Background: on a small linear slide, this piece links carriage, lead-screw nut and the tool plate above.

Requirements, measured from the base plate and the carriage's middle:
- Carriage: 46 mm long, 27 mm wide, top at 13 mm, four M3 threads on a 20 mm square, 3.5 mm deep.
- Tool plate: rests at 42 mm and has the same four holes.
- Nut: 10.2 mm barrel, 10 mm long; flange 22 mm across and 3.5 mm thick, with two M3 holes 16 mm apart. Its axis is 25 mm up, along the travel.
- Neither nut nor its 3 mm screw heads may stand past the carriage's end, or stroke is lost.
- Push: 300 N, 600 N at peak.
- 300 pieces a year, used outdoors.

Between carriage and tool plate there are 29 mm, so the saddle is a solid block of that height. Four plain holes run right through it, and one set of long M3 screws clamps plate, saddle and carriage together.

The block is 39 mm long: flush with the carriage at one end and 7 mm short at the other. Nut flange and screw heads need 3.5 + 3 = 6.5 mm there, so they cost no stroke.

The nut's barrel passes through a 10.4 mm bore, and two M3 threads, 8 mm deep, hold the flange. Between this bore and the long screws' holes 3.1 mm of wall remains.

Milled 6061-T6 suits 300 a year and keeps top and bottom parallel, which the tool plate depends on. The surface is anodised.

CAD program (CadQuery, mm):

```python
"""Large saddle."""

import cadquery as cq

PITCH = {2.5: 0.45, 3: 0.5, 4: 0.7, 5: 0.8, 6: 1, 8: 1.25}  # ISO 261 coarse
CLEAR = {2.5: 2.9, 3: 3.4, 4: 4.5, 5: 5.5, 6: 6.6}  # ISO 273 medium
LEAD_IN_SIZE = 0.5
CARRIAGE = (46, 27, 13)
HOLES = (20, 20)
AXIS = 25
TOP = 42
SADDLE_FACE = 16
NUT_HOLES = 16

NUT_SCREWS = [(0, side * NUT_HOLES / 2) for side in (-1, 1)]

length, _, base = CARRIAGE
saddle = (
    cq.Workplane("XY", origin=(-length / 2, 0, base))
    .box(length / 2 + SADDLE_FACE, 28, TOP - base, centered=(False, True, False))
    .edges("|Z")
    .fillet(2)
)
saddle = (
    saddle.faces(">Z")
    .workplane(origin=(0, 0, TOP))
    .rarray(*HOLES, 2, 2)
    .hole(CLEAR[3])
)

# A reamed or bored hole with its lead-in.
saddle = (
    saddle.faces(">X")
    .workplane(origin=(SADDLE_FACE, 0, AXIS))
    .cskHole(10.4, 10.4 + 2 * LEAD_IN_SIZE, 90)
)

for d, depth in [(3, 8), (3 - PITCH[3], 8 + 3 * PITCH[3])]:
    saddle = (
        saddle.faces(">X")
        .workplane(origin=(SADDLE_FACE, 0, AXIS))
        .pushPoints(NUT_SCREWS)
        .hole(d, depth)
    )

result = saddle
```
